Between a soldering iron's hot tip and its cool barrel sits this tube. Heights are above the tip's working end.

- Tip sleeve: 11.5 mm outside, 10 inside, top at 73. A notch 2.1 wide and 4.5 deep in its top must fix the tip's direction.
- A slit collet, 13 mm outside, tapering to 12 over its top 1.5 mm, grips the sleeve. Pushed up, it lies between 42.2 and 49.2.
- The nut that pushes it has an M15 x 1 thread and reaches up to 58.
- Heater pipe: 9.5 mm, passing right through. Its earth flange, 12.6 mm, rests at 108 and must make contact.
- Barrel: 17 mm outside, lower face at 100, internal M14 x 1 thread, tightened to 5 N m.
- Tip at 420 °C on a 150 W supply; little heat may reach the barrel.
- 10 N sideways at the tip. 800 a year.

Heat loss picks the material. The neck, 14 mm outside and 11.6 inside, has 48 mm² of section. Over 30 mm and 300 K, stainless conducts about 8 W and aluminium about 80 W. Type 303 also turns well, and the part is nearly all lathe work.

From below, a cone opening to 12.8 mm closes the collet. An 11.6 mm bore takes the sleeve and ends in a step 25 mm up. The bore continues at 9.6 mm for the heater. An M2 hole in the neck, 22.5 mm up, holds the screw that enters the notch.

The top has an M14 x 1 stub above a shoulder for the barrel, and its bare end face earths the flange. Two flats, 14 mm across, hold the body while the barrel is tightened. Four shallow grooves ring the neck. At the barrel's thread relief, 10 N x 102 mm gives about 8 MPa in bending.

CAD program (CadQuery, mm):

```python
"""Iron body. Origin on the axis, at the lower end, 48 above the tip's working end."""

import cadquery as cq

BREAK = 0.3  # edge break
BARREL_Z = 100
BARREL_THREAD = 14
BARREL_THREAD_L = 8
BODY_D, BODY_Z, NECK_D, NECK_L, NECK_CONE = 16.5, 48, 14, 30, 2
BODY_FLATS = 14
BODY_FLATS_TOP = 39.5
RINGS, RING_FIRST, RING_STEP, RING_GROOVE = 4, 13.5, 2.1, (0.5, 0.2)
NOSE_THREAD, NOSE_THREAD_L, NOSE_MOUTH, BODY_BORE = 15, 10.5, 12.8, 9.6  # M15 x 1; its relief ends 0.5 above the nut
TIP_SCREW_Z = 70.5  # an M2 screw in the neck keys the tip's sleeve
FINE, RELIEF = 1, 2  # pitch of the iron's threads, and the width of their reliefs
COLLET_D = 13
COLLET_CONE = 1.5
COLLET_SMALL = 12
TIP_L = 22
SLEEVE_D = 11.5
SLEEVE_L = 51
BODY_L = BARREL_Z - BODY_Z
LEAD = 0.7 * FINE  # depth of a male thread's chamfer and relief
COLLET_SLOPE = COLLET_CONE / (COLLET_D - COLLET_SMALL)  # length of the cone for each mm of diameter
SLEEVE_SEAT_D, SLEEVE_SEAT_L = SLEEVE_D + 0.1, TIP_L + SLEEVE_L - BODY_Z
NOSE_CONE = COLLET_SLOPE * (NOSE_MOUTH - SLEEVE_SEAT_D)


def turned(profile):
    """Revolves (radius, height) corners about z."""
    return cq.Workplane("XZ").polyline(profile).close().revolve(360, (0, 0, 0), (0, 1, 0))


nose, neck, r, stub, top = NOSE_THREAD / 2, NECK_D / 2, BODY_D / 2, BARREL_THREAD / 2, BODY_L + BARREL_THREAD_L

body = turned([
    (0, 0), (nose - LEAD, 0), (nose, LEAD), (nose, NOSE_THREAD_L - RELIEF), (nose - LEAD, NOSE_THREAD_L - RELIEF),
    (nose - LEAD, NOSE_THREAD_L), (neck, NOSE_THREAD_L), (neck, NECK_L), (r, NECK_L + NECK_CONE), (r, BODY_L - BREAK),
    (r - BREAK, BODY_L), (stub - LEAD, BODY_L), (stub - LEAD, BODY_L + RELIEF), (stub, BODY_L + RELIEF),
    (stub, top - LEAD), (stub - LEAD, top), (0, top),
])

rings = (
    cq.Workplane("XZ")
    .pushPoints([(neck, RING_FIRST + k * RING_STEP) for k in range(RINGS)])
    .rect(2 * RING_GROOVE[1], RING_GROOVE[0])
    .revolve(360, (0, 0, 0), (0, 1, 0))
)

flats = (
    cq.Workplane("XY", origin=(0, 0, NECK_L))
    .pushPoints([(-BODY_FLATS, 0), (BODY_FLATS, 0)])
    .rect(BODY_FLATS, 2 * BODY_FLATS)
    .extrude(BODY_FLATS_TOP - NECK_L)
)

bore = turned([
    (0, 0), (NOSE_MOUTH / 2, 0), (SLEEVE_SEAT_D / 2, NOSE_CONE), (SLEEVE_SEAT_D / 2, SLEEVE_SEAT_L),
    (BODY_BORE / 2, SLEEVE_SEAT_L), (BODY_BORE / 2, top - BREAK), (BODY_BORE / 2 + BREAK, top), (0, top),
])

tip_screw = cq.Workplane("YZ", origin=(0, 0, TIP_SCREW_Z - BODY_Z)).circle(2 / 2).extrude(-neck)

result = body.cut(rings).cut(flats).cut(bore).cut(tip_screw)
```
